- Rear door of a drone's battery bay; opened by hand at every battery change. 1,000 a year.
- Datum: hinge axis, x along it, y up the door, z outward.
- The bay's flat wall lies at z = -3 and ends below at y = -3.2. Its opening runs from y = 1.4 up to the body above at y = 53.5, and widens from 108 to 110 mm.
- Two 2 mm hinge pins cover x = 18 to 30 on each side; the bay's own knuckles take 24 to 30.
- The bay holds a magnet 15 × 3 × 2 mm, centred at x = 0, y = 49.8, its face 0.2 mm behind the wall. A like magnet goes in the door; they pull with about 6 N.
- The door opens 100° and must stop there.
- 8 m³/h of warm cooling air leaves through it.
- Outdoors, 0 to 40 °C, with knocks.

The door gets knocked and is handled daily, so I mould it in PC-ABS. Slides form the pin holes.

- The 2.2 mm panel is 113 mm wide and laps the opening by at least 1.5 mm a side, except at its rounded corners. Three ribs, 5 mm deep, stiffen it and enter the opening with 3 mm to spare at each end.
- Air leaves through 28 slots of 3 × 11 mm, 870 mm² in all, at about 2.6 m/s. They lie between the ribs.
- The magnet is glued into a pocket open to the back, since its mate pulls it that way. A pad outside keeps 1.6 mm of plastic over it.
- An upright grip stands at y = 38. Opening takes 6 × 49.8 / 38, about 8 N.
- The knuckles fill x = 17.7 to 23.7, which leaves 0.3 mm beside the bay's. Their heels stop the door on the sill. The corner at y = -2.6, z = 3 swings at 3.97 mm from the axis and touches the wall, 3 mm away, at 98°; once the pins' 0.1 mm of play is taken up, it holds the door at 100° and bites by 0.87 mm. Heels that reach only to z = 2 would swing at 3.28 mm, stop the door at 108° and bite by just 0.18 mm, so a knock would drive it past.
- Faces lean 1° for release, also in the slots and the magnet's pocket, where straight walls would drag on the mould. It widens these toward the back by 0.08 mm at most.

The model, in CadQuery:

```python
"""Hatch."""

import math
import cadquery as cq

DRAFT = 1
TAIL_LEAN = 9  # the lean of the bay's flat wall, in degrees
HATCH_W = 113
HATCH_H = 52.5
HATCH_T = 2.2
HATCH_RIB, HATCH_RIB_Y = (102, 1.4, 5), (14, 30, 46)
HATCH_AXIS_OUT, HATCH_AXIS_Z, KNUCKLE_R, KNUCKLE_L, KNUCKLE_X, HATCH_PIN_D = 3, 2.7, 2.6, 6, 24, 2
HATCH_KNUCKLE_X = KNUCKLE_X - KNUCKLE_L / 2 - 0.3
HATCH_GRIP = (3, 14, 13)
OUTLET, OUTLET_PITCH, OUTLETS = (3, 11), 6, 7  # the cooling air leaves through four such rows of slots in the hatch
MAGNET = (15, 3, 2)
MAGNET_UP = 53


def sin(degrees):
    return math.sin(math.radians(degrees))


def cos(degrees):
    return math.cos(math.radians(degrees))


def tan(degrees):
    return math.tan(math.radians(degrees))


def hatch_magnet():
    """The middle of the magnet's face, in the hatch's frame."""
    axis_up = (HATCH_AXIS_Z + HATCH_AXIS_OUT * sin(TAIL_LEAN)) / cos(TAIL_LEAN)
    return cq.Vector(0, MAGNET_UP - axis_up, -HATCH_AXIS_OUT)


def hatch_pocket():
    """The magnet's room: 0.1 mm of play at its floor, and wider toward the back."""
    (w, h, t), at = MAGNET, hatch_magnet()
    lean = (t + 1) * tan(DRAFT)
    return (
        cq.Workplane("XY", origin=(0, at.y, at.z - 1))
        .rect(w + 0.1 + 2 * lean, h + 0.1 + 2 * lean)
        .extrude(t + 1, taper=DRAFT)
    )


def drafted_band(x, width, parting, y0=-10, y1=80):
    """A slab up the hatch, centred on x, that is widest on its parting and narrows both ways."""
    half, lean = width / 2, 15 * tan(DRAFT)
    corners_xz = [(-half, 0), (lean - half, -15), (half - lean, -15), (half, 0), (half - lean, 15), (lean - half, 15)]
    return cq.Workplane("XZ", origin=(x, y0, parting)).polyline(corners_xz).close().extrude(y0 - y1)


def rounded_block(width, height, radius, y, z, amount):
    """A drafted block with rounded corners, standing on z."""
    outline = cq.Sketch().rect(width, height).vertices().fillet(radius)
    return cq.Workplane("XY", origin=(0, y, z)).placeSketch(outline).extrude(amount, taper=DRAFT)


def make_knuckle():
    """The knuckle's profile, drawn out across the hatch; its heel stops the hatch on the sill."""
    back = -HATCH_AXIS_OUT
    knuckle = cq.Workplane("YZ").circle(KNUCKLE_R).extrude(HATCH_W, both=True)
    for points in (
        [(0, 0), (0, 2.5), (-2.6, 3), (-2.66, 0)],
        [(0, -2), (4, back + 0.5), (9, back + 0.5), (1.2, 2)],
    ):
        knuckle = knuckle.union(cq.Workplane("YZ").polyline(points).close().extrude(HATCH_W, both=True))
    return knuckle


def make_hatch():
    back, top, magnet = -HATCH_AXIS_OUT, HATCH_H, hatch_magnet()
    rows = [(a + b) / 2 for a, b in zip(HATCH_RIB_Y, HATCH_RIB_Y[1:])]

    hatch = rounded_block(HATCH_W, top - KNUCKLE_R - 0.8, 3, (top + KNUCKLE_R + 0.8) / 2, back, HATCH_T)
    ribs = (
        cq.Workplane("XY", origin=(0, 0, back))
        .pushPoints([(0, y) for y in HATCH_RIB_Y])
        .rect(*HATCH_RIB[:2])
        .extrude(-HATCH_RIB[2], taper=DRAFT)
    )
    hatch = hatch.union(ribs)

    # grip
    hatch = hatch.union(rounded_block(*HATCH_GRIP[:2], 1, rows[1], back + 1, HATCH_GRIP[2]))

    # pad behind the magnet
    hatch = hatch.union(rounded_block(MAGNET[0] + 4, MAGNET[1] + 2, 1, magnet.y, back + 1, MAGNET[2] + 0.6))
    hatch = hatch.cut(hatch_pocket())

    # outlets, wider toward the back
    outlets = (
        cq.Workplane("XY", origin=(0, 0, back + HATCH_T))
        .pushPoints([
            (i * (OUTLETS + 2) * OUTLET_PITCH / 2 + (n - (OUTLETS - 1) / 2) * OUTLET_PITCH, y)
            for i in (-1, 1)
            for y in rows
            for n in range(OUTLETS)
        ])
        .slot2D(*OUTLET[::-1], 90)
        .extrude(-HATCH_T, taper=-DRAFT)
    )
    hatch = hatch.cut(outlets)

    knuckle = make_knuckle()
    for x in (-HATCH_KNUCKLE_X, HATCH_KNUCKLE_X):
        hatch = hatch.union(knuckle.intersect(drafted_band(x, KNUCKLE_L, 0)))
    return hatch.cut(knuckle_bores())


def knuckle_bores():
    return cq.Workplane("YZ").circle((HATCH_PIN_D + 0.2) / 2).extrude(KNUCKLE_X + 1, both=True)


result = make_hatch()
```
